A 2 V flooded lead-acid cell has 15 upright plates in a plastic jar. This part stands on the jar's floor and carries the plates above the sediment that they shed in 15 years. Sizes are from the middle of the floor, 149.7 mm long in x and 189.7 mm wide in y.

- The floor meets the walls in a 2 mm radius.
- Plate feet sit 27 mm up, positives at y = ±38 and negatives at y = ±72, out to x = ±73.3.
- Each foot has a notch 3.5 mm wide at its seat, between prongs that reach 4 mm below the seat. The plates must not slide in y.
- Seven positive feet, 2.8 mm thick, stand at each place. They are polyethylene, and the positive tubes start 8 mm above their seats. The negative feet are lead.
- Separators, and side spacers starting at x = ±73.3, stand at the same height.
- Sediment needs 0.65 L and must not bridge unlike feet.
- Load: plate pack, at most 28 kg, plus 140 N of post drag.
- Acid of 1.24 kg/L, -20 to +50 °C.
- 20,000 a year.

The plates need narrow supports at a fixed height, with as much empty floor as possible between them. Four upright ridges do this, two for each polarity, so sludge lying on a crest cannot join unlike feet.

Each ridge is 3 mm thick at the floor and 2.5 mm at its crest, which leaves 0.5 mm each side in the feet's notches. It stands on the floor along its length, so the weight compresses it and does not bend it. Even with all 420 N on the positive pair, the crests see 210 / (7 x 2.8 x 2.5) = 4.3 MPa.

The crests reach x = ±74, past the last plates and under the spacers' edges. Three cross ties, only 12 mm high, keep the ridges upright and leave about 0.7 L below the crests. They are 188 mm long and so centre the rest across the jar. A 2 mm chamfer round the bottom clears the jar's radius; a square edge would ride up on it.

The needed 0.65 L of sediment lies 25 mm deep: 149.7 x 189.7 x 25 mm is 0.710 L, less 0.041 L of ridges and 0.018 L of ties. That is 2 mm below the crests but 2 mm above the tips of the feet's prongs, so it touches feet of both polarities. It makes no bridge between them, because the positive feet are polyethylene and carry no current, and the positive tubes start 10 mm above the sediment.

Polypropylene withstands the acid and insulates. Ridges and ties are drafted for injection moulding.

The model, in CadQuery:

```python
"""Bottom rest. Prisms carry the plates over the sludge; low ties join them, and the ends clear the jar's round corners."""

import cadquery as cq

DRAFT = 1
RIB_DRAFT = 0.5
JAR_WALL = 4
JAR_FOOT_R = 6
REST_Z = 31
REST_L, REST_W, REST_T, TIES, TIE_H = 148.5, 188, 3, 3, 12
POS_PRISMS, NEG_PRISMS = (-38, 38), (-72, 72)  # each group stands on a pair of its own

outline = (
    cq.Workplane("XY")
    .box(REST_L, REST_W, REST_Z, centered=(True, True, False))
    .faces("<Z")
    .edges()
    .chamfer(JAR_FOOT_R - JAR_WALL)
)
ties = (
    cq.Workplane("XY")
    .rarray(REST_L / TIES, 1, TIES, 1)
    .rect(REST_T, REST_W)
    .extrude(TIE_H, taper=DRAFT)
)
rest = (
    cq.Workplane("XY")
    .pushPoints([(0, y) for y in POS_PRISMS + NEG_PRISMS])
    .rect(REST_L, REST_T)
    .extrude(REST_Z - JAR_WALL, taper=RIB_DRAFT)
    .union(ties)
    .intersect(outline)
)

result = rest
```
